The oil-filled cam box of a tool changer needs a rear closure that also carries the ends of two shafts. From the cam shaft's axis, seen from the front, the box's 22 mm wide flange has corners at (265, 207), (−235, 207), (−235, −201), (−101, −201), (97, −298) and (265, −298) mm, and takes a 0.5 mm gasket; an 84 mm bearing sleeve, its axis 0.2 mm below the shaft's, lies from 12 mm inside the flange's face to 8 mm outside, followed by an adjusting plug with a sealed 68 mm nose and an M75 x 2 thread. A 25 mm lever shaft at (−160, −135) ends 9 mm outside that face, with the lever's hub 4 mm inside it; the sleeve brings 2.9 kN both across and along the shaft, oil stands up to the cam shaft, and yearly need is 300.

This is a lid and a bearing housing in one. Its deep bosses and ribs suit a sand casting in GJL-300, and 300 a year justify the pattern. The joint, bosses, bores and holes are then machined.

The wall is 10 mm thick, with a 15.5 mm flange. Six ribs, 12 mm wide, run from the cam boss toward the flange to carry the bearing's load outward, and one of them meets the lever shaft's boss.

The cam boss is 100 mm across and reaches 14 mm inward and 36 mm outward. The sleeve's 84 mm seat ends 1 mm behind the sleeve, so the plug sets the bearing and not the cover. Then come the smooth 68 mm bore for the plug's seal and 14 mm of thread.

The lever shaft's bore is blind and leaves 6.5 mm of iron, so it needs no seal. Its boss stays 0.5 mm clear of the lever's hub.

Fifteen M8 screws press the gasket, and two 8 mm dowels keep the bores in line with those in the box.

The part in CadQuery (millimetres):

```python
"""Main cover.

The cam shaft's axis is at x = -180, z = -205; y runs outward, to the rear, from the face of the box's flange.
BOX_BACK and the bearings', hub's and shaft's y are counted from a plane 142 in front of that face.
"""

from math import atan2, degrees, radians, tan
import cadquery as cq

CLEARANCE = {3: 3.4, 4: 4.5, 5: 5.5, 6: 6.6, 8: 9, 10: 11, 12: 13.5, 16: 17.5}
CAP_HEAD = {3: (5.5, 2.5), 4: (7, 3), 5: (8.5, 4), 6: (10, 5), 8: (13, 6), 10: (16, 8), 12: (18, 10), 16: (24, 14)}  # head, key
BEARING_32008 = (40, 68, 19)
RELIEF = 3.15
ENTRY = (0.5, 1.5)
DRAFT = 1.5
STOCK = 4
ROOT_R = 4
SLOPE = tan(radians(DRAFT))
RIB_ROOT = 12
BOX_X, BOX_TOP, BOX_BOTTOM = (-415, 85), 2, -503
BOX_OUTLINE = [(BOX_X[1], BOX_TOP), (BOX_X[0], BOX_TOP), (BOX_X[0], -406), (-281, -406), (-83, BOX_BOTTOM), (BOX_X[1], BOX_BOTTOM)]
BOX_BACK = 142
BOX_FLANGE = 22
COVER_THICK = 16
COVER_SCREWS = [*[(x, -9) for x in (74, -45, -165, -285, -404)], *[(-404, z) for z in (-138, -266, -395)],
                (-278, -395), (-180, -443), (-80, -492), *[(74, z) for z in (-492, -371, -250, -130)]]
COVER_DOWELS = [(15, -9), (-340, -395)]
GASKET = 0.5
COVER_WALL, COVER_BOSS_D, COVER_BOSS_Y, COVER_SCREW_SUNK, COVER_GATE = 10, 100, 36, 8.5, (BOX_X[1] - 3, (-230, -160))
PRELOAD_THREAD = (75, 2)
PRELOAD_Z = (5, 14, 43)
CAM = (-180, -205)
CAM_SLEEVE, CAM_SLEEVE_FLOOR, CAM_SLEEVE_THROW = (84, 20), 3, 0.2  # diameter, length; thick; its bore lies this far off centre
CAM_SLEEVE_AT = (CAM[0], CAM[1] - CAM_SLEEVE_THROW)
CAM_BEARINGS_Y = (-60, 128)
LEVER_PIVOT = (-340, -340)
LEVER_END_PLAY = 0.5
LEVER_HUB_Y = (40, 138)
LEVER_SHAFT_Y = (10, 151)
LEVER_SHAFT_D = 25
LEVER_HUB_D = 50

COVER_POSTS = [(CAM, COVER_BOSS_D, CAM_BEARINGS_Y[1] - BOX_BACK), (LEVER_PIVOT, LEVER_HUB_D, LEVER_HUB_Y[1] + LEVER_END_PLAY - BOX_BACK)]  # place, diameter, face
PRELOAD_Y = CAM_BEARINGS_Y[1] + BEARING_32008[2] + CAM_SLEEVE_FLOOR
COVER_SEAT_Y = PRELOAD_Y + 1 - BOX_BACK  # the floor of the rear sleeve's seat


def elevation(y):
    """A sketch plane in x and z; it extrudes toward the front."""
    return cq.Workplane("XZ", origin=(0, y, 0))


def turned(place, profile):
    """Revolves (radius, y) corners about the y axis through a place in x and z."""
    return (cq.Workplane("XY", origin=(place[0], 0, place[1]))
            .polyline(profile).close().revolve(360, (0, 0, 0), (0, 1, 0)))


def box_plan(inset):
    wire = cq.Wire.makePolygon([cq.Vector(x, z, 0) for x, z in BOX_OUTLINE], close=True)
    return cq.Sketch().face(wire.offset2D(-inset, "intersection")[0])


def cover_casting():
    face = GASKET - STOCK
    cover = (elevation(COVER_THICK).placeSketch(box_plan(1).vertices().fillet(8))
             .extrude(COVER_THICK - GASKET, taper=DRAFT))

    # bays between the ribs, which run out from the cam, one of them through the lever's post
    angle = degrees(atan2(LEVER_PIVOT[1] - CAM[1], LEVER_PIVOT[0] - CAM[0]))

    def turned_to(place, a):
        return cq.Location(cq.Vector(*place, 0), cq.Vector(0, 0, 1), a)

    bays = (box_plan(BOX_FLANGE + 2)
            .push([turned_to(CAM, angle + a) for a in (0, 60, 120)]).rect(1000, RIB_ROOT, mode="s"))
    for place, d, _ in COVER_POSTS:
        bays = bays.push([turned_to(place, angle)]).circle(d / 2 + STOCK, mode="s")
    bays = bays.reset().vertices().fillet(8)
    cover = cover.cut(elevation(face).placeSketch(bays).extrude(face + COVER_WALL - COVER_THICK, taper=DRAFT))
    cover = cover.faces("|Y").faces(">Y[1]").edges().fillet(ROOT_R)

    # posts on the inner face
    (_, cam_d, cam_top), (_, lever_d, lever_top) = COVER_POSTS
    cover = cover.union(turned(CAM, [
        (0, cam_top), (cam_d / 2 - SLOPE * (face - cam_top), cam_top), (cam_d / 2, face),
        (cam_d / 2 + 1, face), (cam_d / 2 + 1, COVER_WALL), (0, COVER_WALL)]))
    cover = cover.union(turned(LEVER_PIVOT, [
        (0, lever_top), (lever_d / 2 + 1, lever_top), (lever_d / 2 + 1, COVER_WALL), (0, COVER_WALL)]))

    # boss on the outer face
    boss_r = COVER_BOSS_D / 2 + STOCK / (COVER_BOSS_Y + STOCK - COVER_THICK)
    boss = turned(CAM, [
        (0, GASKET), (COVER_BOSS_D / 2 + 8, GASKET), (COVER_BOSS_D / 2 + 8, COVER_THICK),
        (COVER_BOSS_D / 2 + 1, COVER_THICK), (boss_r, COVER_BOSS_Y), (0, COVER_BOSS_Y)])
    return cover.union(boss.edges(cq.selectors.RadiusNthSelector(1)).fillet(ROOT_R))


def cover_bore(thread):
    """The sleeve's seat with its entry step, the seat of the preload plug's O-ring with its lead-in, a relief, and the plug's thread."""
    seal, face = BEARING_32008[1] / 2, COVER_POSTS[0][2]
    root, groove = PRELOAD_Y + PRELOAD_Z[1] - BOX_BACK, PRELOAD_THREAD[0] / 2 + 0.25
    sleeve, entry = CAM_SLEEVE[0] / 2, (CAM_SLEEVE[0] + ENTRY[0]) / 2
    return [(0, face), (entry, face), (entry, face + ENTRY[1]), (sleeve, face + ENTRY[1]), (sleeve, COVER_SEAT_Y),
            (seal, COVER_SEAT_Y), (seal, root - RELIEF - 2), (seal + 1, root - RELIEF),
            (groove, root - RELIEF), (groove, root), (thread / 2, root), (thread / 2, COVER_BOSS_Y), (0, COVER_BOSS_Y)]


def make_main_cover():
    cover = cover_casting()
    gate_x, gate_z = COVER_GATE
    cover = cover.cut(cq.Workplane("XY").box(BOX_X[1] - gate_x, COVER_THICK, gate_z[1] - gate_z[0], centered=False)
                      .translate((gate_x, 0, gate_z[0])))  # where the gate was
    cover = cover.cut(turned(CAM_SLEEVE_AT, cover_bore(PRELOAD_THREAD[0])))

    # the lever shaft's blind bore, with a chamfer at its mouth
    mouth, floor = COVER_POSTS[1][2], LEVER_SHAFT_Y[1] - BOX_BACK + LEVER_END_PLAY
    cover = cover.cut(turned(LEVER_PIVOT, [
        (0, mouth), (LEVER_SHAFT_D / 2 + 1, mouth), (LEVER_SHAFT_D / 2, mouth + 1), (LEVER_SHAFT_D / 2, floor), (0, floor)]))

    # screws and dowels, from the outer face
    return (cover.copyWorkplane(cq.Workplane("ZX", origin=(0, COVER_THICK, 0)))
            .pushPoints([(z, x) for x, z in COVER_SCREWS])
            .cboreHole(CLEARANCE[8], CAP_HEAD[8][0] + 1, COVER_SCREW_SUNK)
            .pushPoints([(z, x) for x, z in COVER_DOWELS])
            .hole(8))


result = make_main_cover()
```
